Inside a food kiosk, a wall divides the robot's stage from the dispensers.

Datum: x from the middle, y back from the top rail's front face, z up from the deck.

- Top rail: z 1028.5 to 1068.5, right across; 4.2 screws at x ±300, z 1048.5. The welded frame may be 3 mm out in height.
- Deck: rims at x ±395; 4.2 screws at x ±380, y 83.5.
- Robot's passage: 720 wide, from the deck to z 430. A gate 744 wide rises behind it, from y 3.5.
- Monitor on the front, 4.8 kg: M4 pattern 200 x 100 about z 806.5, lead at x 230, z 910.5. Its upper screws also steady the gate's frame.
- Two lamps, 116 x 76, pass through from behind into a light band, 790 x 112 and 30 deep, that is welded to the wall's front and holds them at x ±328, z 506.5.
- Gate switches on the right: M4 pairs 18 apart, about y 68.5, at z 447.5 and 787.5.
- Wiped daily; 200 a year.

The passage takes most of the width. A wall 786 mm wide fits between the deck's rims with 2 mm a side, and leaves legs of only 33 mm beside the opening. As flat strips they would wobble, so I fold both sides back by 115 mm. Each leg becomes a deep angle, and the right-hand return also carries the gate's switches.

It is one sheet of 1.5 mm DC01, cut by laser, brushed on both sides to take off the sharp edges, folded, welded to the light band and then powder coated. The load is a light monitor, so stiffness decides and not strength.

The returns would run into the top rail, so they stop 8 mm below it. Only a flat tab goes on up and laps the rail's front. Its screw slots are 10.8 mm tall and 4.8 wide, which takes up 3 mm of frame error either way. Small feet turn inward from the returns to the deck screws. The lamp windows are 120 × 80, 2 mm clear all round. Straight behind the lamps, at x ±328, they would come too near the side bends: 2 mm of flat sheet would be left, where twice the thickness plus the bend's radius asks for 4.5 mm, and their edges would bulge in folding. So both windows lie 5 mm further in, at x ±323, and leave 7 mm; the lamps go in there and slide 5 mm outward to their places in the light band.

CAD program (CadQuery, mm):

```python
"""Partition. y runs back from the kiosk's front and z up from the floor: the brief's datum lies at y 461.5, z 749.5."""

import cadquery as cq

SIDES = (1, -1)
WIDTH = 880
SKIN, RELIEF = 1.5, 1  # sheet of the skins; how far a corner relief reaches past a bend
TUBE = 40
HALF = WIDTH / 2
POST_X = HALF - SKIN - TUBE / 2
INNER = POST_X - TUBE / 2
WALL_X = INNER - 5.5
LEVELS = (108, 728, 1798)  # middles of the bottom, waist and top rails
GATE_RAIL_Y = 545
WALL_Y = 460
OUTER_SCREW_X = 380
REAR_SCREW_X = 300
DECK_T = 1.5
DECK = LEVELS[1] + TUBE / 2 + DECK_T
WALL_RETURN, OPENING_W, OPENING_TOP = 575, 720, 1180
BAND_Z = 1256
LAMP_X, LAMP = 328, (116, 76)
LAMP_WINDOW_X = LAMP_X - 5  # further in than the lamps, clear of the side bends
DISPLAY_Z = 1556
DISPLAY_VESA = (200, 100)
GATE_Z = (835, 1195)
GATE_LIFT = 340
BEAM_T = 4
GATE_SWITCH_Y = 530
GATE_SWITCH_Z = [GATE_Z[1] + BEAM_T / 2 + lift for lift in (0, GATE_LIFT)]

CLEAR = {2.5: 2.9, 3: 3.4, 4: 4.5, 5: 5.5, 6: 6.6, 8: 9}
TAPPING_CLEAR = 4.8

WALL_FEET = [(side * OUTER_SCREW_X, GATE_RAIL_Y) for side in SIDES]
WALL_TOP, WALL_SCREWS = LEVELS[2] + 14, [(side * REAR_SCREW_X, LEVELS[2]) for side in SIDES]
GATE_SWITCH_SCREWS = [(-9, 0), (9, 0)]
DISPLAY_CABLE = (230, 1660)


def make_partition():
    """It laps the head rail, and its slots take up the frame's tolerance."""
    inset, shoulder, foot = 2 * SKIN + RELIEF, LEVELS[2] - TUBE / 2 - 8, OUTER_SCREW_X - 14
    front = cq.Workplane("XZ", origin=(0, WALL_Y, 0))

    # front sheet with its two side returns
    wall = (
        cq.Workplane("XY", origin=(0, 0, DECK + inset))
        .polyline([
            (-WALL_X, WALL_RETURN), (-WALL_X, WALL_Y), (WALL_X, WALL_Y), (WALL_X, WALL_RETURN),
            (WALL_X - SKIN, WALL_RETURN), (WALL_X - SKIN, WALL_Y + SKIN),
            (-WALL_X + SKIN, WALL_Y + SKIN), (-WALL_X + SKIN, WALL_RETURN),
        ])
        .close()
        .extrude(shoulder - DECK - inset)
        .edges("|Z and >>Y[1]").fillet(SKIN)
        .edges("|Z and <Y").fillet(2 * SKIN)
    )
    head = (
        front.center(0, (WALL_TOP + shoulder) / 2)
        .rect(2 * (WALL_X - inset), WALL_TOP - shoulder)
        .extrude(-SKIN)
    )

    # feet, bent in from the side returns
    right_foot = (
        cq.Workplane("XZ", origin=(0, WALL_RETURN, 0))
        .moveTo(foot, DECK)
        .lineTo(WALL_X - 2 * SKIN, DECK)
        .tangentArcPoint((WALL_X, DECK + 2 * SKIN), relative=False)
        .lineTo(WALL_X, DECK + 20)
        .lineTo(WALL_X - SKIN, DECK + 20)
        .lineTo(WALL_X - SKIN, DECK + 2 * SKIN)
        .tangentArcPoint((WALL_X - 2 * SKIN, DECK + SKIN), relative=False)
        .lineTo(foot, DECK + SKIN)
        .close()
        .extrude(WALL_RETURN - GATE_RAIL_Y + 20)
    )
    wall = wall.union(head).union(right_foot).union(right_foot.mirror("YZ"))

    # openings in the front sheet
    opening = (
        cq.Workplane("XY", origin=(0, WALL_Y, DECK))
        .box(OPENING_W, SKIN, OPENING_TOP - DECK, centered=(True, False, False))
        .edges("|Y and >Z").fillet(4)
    )
    lamp_windows = (
        front.pushPoints([(side * LAMP_WINDOW_X, BAND_Z) for side in SIDES])
        .rect(LAMP[0] + 4, LAMP[1] + 4)
        .extrude(-SKIN)
        .edges("|Y").fillet(3)
    )
    display_screws = front.center(0, DISPLAY_Z).rarray(*DISPLAY_VESA, 2, 2).circle(CLEAR[4] / 2).extrude(-SKIN)
    display_cable = front.pushPoints([DISPLAY_CABLE]).circle(30 / 2).extrude(-SKIN)
    head_slots = front.pushPoints(WALL_SCREWS).slot2D(TAPPING_CLEAR + 6, TAPPING_CLEAR, 90).extrude(-SKIN)
    wall = wall.cut(opening).cut(lamp_windows).cut(display_screws).cut(display_cable).cut(head_slots)

    # screw holes in the feet and, for the gate switches, in the right return
    foot_screws = (
        cq.Workplane("XY", origin=(0, 0, DECK))
        .pushPoints(WALL_FEET)
        .circle(TAPPING_CLEAR / 2)
        .extrude(SKIN)
    )
    switch_screws = (
        cq.Workplane("YZ", origin=(WALL_X, 0, 0))
        .pushPoints([(GATE_SWITCH_Y + u, z + v) for z in GATE_SWITCH_Z for u, v in GATE_SWITCH_SCREWS])
        .circle(CLEAR[4] / 2)
        .extrude(-SKIN)
    )
    return wall.cut(foot_screws).cut(switch_screws)


result = make_partition()
```
